Thirty copper bars, with mica strips between them, must become one solid commutator on a steel bush. Your part is the body that joins them and insulates them from the shaft.

Measure from the axis and from the middle of the bars. The bars are 32 mm long. Each has a foot along its length, 2 mm wide at radius 24.2 mm and 3 mm wide at radius 22.6 mm. The mica is 0.8 mm thick and ends at radius 24.2 mm. The bars reach out to radius 27.5 mm, and to 30.5 mm at their front ends. The bush is 25 mm in diameter and 36 mm long, centred on the bars. In front, the next part begins 18.25 mm from the middle. Slots for the coil ends, with their floor at radius 25.3 mm, are sawn into the bars' front ends later and must stay clear.

On 24 V the commutator turns at up to 1940 rpm under load, and at up to about 2400 rpm when the hot motor runs without load. A bar weighs about 6 g. Coil ends are fused on hot, and brushes keep the copper well above 100 °C. 12,000 a year.

The body must grip thirty bars so firmly that none creeps when hot, because one high bar ruins the brushes. A thermoplastic would soften while the coil ends are fused. Phenolic doesn't melt, insulates well, and can be moulded round all the pieces at once.

It flows round the widening feet of the bars and locks them in. At 2400 rpm a 6 g bar pulls with about 10 N. The foot's two 0.5 mm flanks give 32 mm² to hold it, so the stress is about 0.3 MPa. Between feet and bush stand 10 mm of phenolic.

The hub is 36 mm long, flush with the bush, and so reaches 2 mm past the bars at each end. These collars lap slightly over the copper's end faces. Their radius is 24.5 mm at the back and 24.9 mm at the front, which stays under the sawn slots. The taper gives the back collar draft to leave the mould. Carried on past the bars, it would widen the front collar by 0.01 mm toward its chamfer, against the draw of its mould half. So this collar narrows forward by 1° from 24.9 mm at the bars. The end edges have 1 mm chamfers.

The part in CadQuery (millimetres):

```python
"""Commutator hub."""

from math import cos, radians, sin, tan
import cadquery as cq

BARS = 30
BAR_L = 32
MICA_T = 0.8
BAR_ROOT, ANCHOR, COMMUTATOR_HUB_L, BUSH_D = 24.2, [(24.2, 1), (22.6, 1.5)], 36, 25
RISER_R = 30.5


def bar_pack():
    """Bars and mica in turn, as they stand in the mould."""
    half = radians(180 / BARS)
    side = [*ANCHOR[::-1], (BAR_ROOT, BAR_ROOT * tan(half) - MICA_T / 2 / cos(half))]
    bar = [(x, -y) for x, y in side[::-1]] + side
    mica = [(BAR_ROOT, -MICA_T / 2), (BAR_ROOT, MICA_T / 2)]
    root = []
    for i in range(BARS):
        for points, a in ((bar, 2 * i * half), (mica, (2 * i + 1) * half)):
            root += [(x * cos(a) - y * sin(a), x * sin(a) + y * cos(a)) for x, y in points]
    return cq.Workplane("XY").circle(RISER_R).polyline(root).close().extrude(BAR_L / 2, both=True)


end, front = COMMUTATOR_HUB_L / 2, BAR_ROOT + 0.7
tip = front - (end - BAR_L / 2) * tan(radians(1))  # the front collar narrows forward, to leave its mould half
hub = (
    cq.Workplane("XZ")
    .polyline([(0, -end), (BAR_ROOT + 0.3, -end), (front, BAR_L / 2), (tip, end), (0, end)])
    .close()
    .revolve(360, (0, 0), (0, 1))
    .faces("|Z")
    .edges("%CIRCLE")
    .chamfer(1)
    .faces(">Z")
    .workplane(origin=(0, 0, end))
    .hole(BUSH_D)
    .cut(bar_pack())
)

result = hub
```
